This is the lower cross-member in the welded frame of a moving cockpit deck, at the step between the wide rear and the narrower nose. Sizes in mm from the deck's middle.

It fits between side skins whose inner faces are at ±873. All other members are 40 wide and 40 high, and the tops must be level. They meet its rear face at ±853, ±160, -715, -325 and 480, and its front face at ±698, ±460 and 0. Posts stand on it at ±160, ±698 and ±853 and tie it to an upper member.

Four M12 bolts pass down through it at ±480 and ±540 into the motion platform, each tightened to about 40 kN. Their true places are spotted after welding and may be 3 off. Each pair passes up to 6 kN, up or down. Five a year.

The posts make this member part of a deep frame, so it doesn't carry the deck as a lone beam. I take a 40 × 40 × 3 mm square tube in S235, which matches its neighbours, welds flush and is sawn to 1,746 mm.

The bolts are the problem. 40 kN of clamping would pull in the hollow tube's 3 mm walls. So the tube is drilled right through at the four bolt places, 25 mm wide, for solid steel plugs that are welded in and drilled later. Through a 25 mm plug, a 13.5 mm bolt hole may sit 3 mm off centre and still leave 2.7 mm of wall.

The bores stay 4.5 mm clear of the tube's side walls, which carry the shear. Powder coating follows once the frame is welded and drilled.

CAD program (build123d, mm):

```python
"""Main bearer."""

from functools import cache
from build123d import *

DECK_W = 1750
SKIN_T = 2
TUBE, TUBE_WALL, TUBE_R = 40, 3, 5
SLEEVE_D = 25
TIP_HOLE_D = 11  # room for screws' tips in another tube of the frame; this one has no such holes
MID_DECK_BOLTS = (480, 540)
DOWN = (Align.CENTER, Align.CENTER, Align.MAX)
RIVET_NUT_D = 7
X, Y, Z = Vector(1, 0, 0), Vector(0, 1, 0), Vector(0, 0, 1)


def spot(at, out=Z):
    """The mouth of a hole or the seat of a screw head: its z points out of the work."""
    return Plane(Vector(at), z_dir=Vector(out)).location


def spots(points, z=0, out=Z):
    return [spot((x, y, z), out) for x, y in points]


def holes(places, d, depth):
    with Locations(*places):
        Cylinder(d / 2, depth, align=DOWN, mode=Mode.SUBTRACT)


def oblong(plane, w, h, r=0, at=((0, 0),)):
    with BuildSketch(plane) as sketch:
        with Locations(*at):
            RectangleRounded(w, h, r) if r else Rectangle(w, h)
    return sketch.sketch


def box_tube(w, wall, length, start=None):
    """Square hollow section along x, about its middle unless start is given."""
    plane = Plane.YZ.offset(-length / 2 if start is None else start)
    extrude(oblong(plane, w, w, TUBE_R), length)
    extrude(oblong(plane, w - 2 * wall, w - 2 * wall, TUBE_R - wall), length, mode=Mode.SUBTRACT)


def deck_tube(length, top=(), side=(), bottom=(), through=(), tips=()):
    """Skeleton tube along x with holes for the crush sleeves, and for rivet nuts and screws' tips in its +z, +y and -z walls.
    The latter are drilled in the welded skeleton, spotted through the floors, trays, skins and hinge."""
    nuts = [spot(X * x + out * TUBE / 2, out) for places, out in ((top, Z), (side, Y), (bottom, -Z)) for x in places]
    with BuildPart() as part:
        box_tube(TUBE, TUBE_WALL, length)
        if nuts:
            holes(nuts, RIVET_NUT_D, TUBE_WALL)
        if through:
            holes(spots([(x, 0) for x in through], TUBE / 2), SLEEVE_D, TUBE)
        if tips:
            holes(spots(tips, TUBE / 2), TIP_HOLE_D, TUBE_WALL)
    return part.part


@cache
def make_main_bearer():
    return deck_tube(DECK_W - 2 * SKIN_T, through=[side * x for side in (-1, 1) for x in MID_DECK_BOLTS])


result = make_main_bearer()
```
